Design the diagonal that turns an upright and a caster post into a truss, in the side of a low transport vehicle.

The two members show each other plumb faces, 40 mm wide and 260 mm apart. The long edges of these faces are rounded, to 4 mm on the upright and 6 mm on the post. Measured from the ground, the upright's face is free from 80 to 300, and the post's from 145 to 300. A sill lies below the upright and a rail runs above both.

The vehicle's load hangs on the upright and its support comes up the post: at worst 3 kN has to cross the gap. The frame is a welded one and works indoors. The year's quantity is 480.

The load hangs on the upright, so a diagonal from its foot to the post's head works in tension and can't buckle. The steeper it is, the less force it carries, but it must fit in 220 mm of height.

At 35°, a 25 mm tube takes 260 x tan 35° + 25 / cos 35° = 213 mm. At 40° it would need 251. So it is 35°, and the force is 3 kN / sin 35° = 5.2 kN.

S235 square tube, 25 x 25 x 2, has about 169 mm² at its vent and sees 31 MPa. Between the rounded edges the upright is flat for 32 mm and the post for 28 mm, which leaves 3.5 and 1.5 mm on each side of the tube. A fillet weld with 3 mm legs runs 1.5 mm onto the post's rounding, which has fallen away by only 0.2 mm there, so it still fits.

The saw cuts both ends at the same 35°, so they are parallel and the centre line is 317 mm long. A 4 mm hole in one side wall vents the closed tube while it is welded.

The model, in FreeCAD:

```python
"""Brace, drawn lying along x with its middle at the origin. In the vehicle +x rises at 35 degrees toward the post, and the middle is 188 above the ground."""

import FreeCAD as App
import Part
from FreeCAD import Vector
from math import cos, radians, tan

TUBE = 40
BEARER_SPAN = 300
BRACE = 25
BRACE_WALL = 2
BRACE_R = 3
BRACE_ANGLE = 35
BRACE_L = (BEARER_SPAN - TUBE) / cos(radians(BRACE_ANGLE))
VENT = 4


def rounded_bar(side, length, r):
    """Square bar along x, with its long edges rounded."""
    bar = Part.makeBox(length, side, side, Vector(-length / 2, -side / 2, -side / 2))
    return bar.makeFillet(r, [e for e in bar.Edges if e.Length > side + 1])


def tube(side, wall, length, r):
    """Square tube along x."""
    return rounded_bar(side, length, r).cut(rounded_bar(side - 2 * wall, length, r - wall))


def mitred_tube(length, start, end):
    """The small tube, sawn at two angles."""
    a, b = (BRACE * tan(radians(angle)) for angle in (start, end))
    corners = [
        Vector(-length / 2 - a, -BRACE, -BRACE),
        Vector(length / 2 - b, -BRACE, -BRACE),
        Vector(length / 2 + b, BRACE, -BRACE),
        Vector(-length / 2 + a, BRACE, -BRACE),
    ]
    between_cuts = Part.Face(Part.makePolygon(corners + corners[:1])).extrude(Vector(0, 0, 2 * BRACE))
    return tube(BRACE, BRACE_WALL, length + 2 * BRACE, BRACE_R).common(between_cuts)


brace = mitred_tube(BRACE_L, BRACE_ANGLE, BRACE_ANGLE)
result = brace.cut(Part.makeCylinder(VENT / 2, BRACE))
Part.show(result)
```
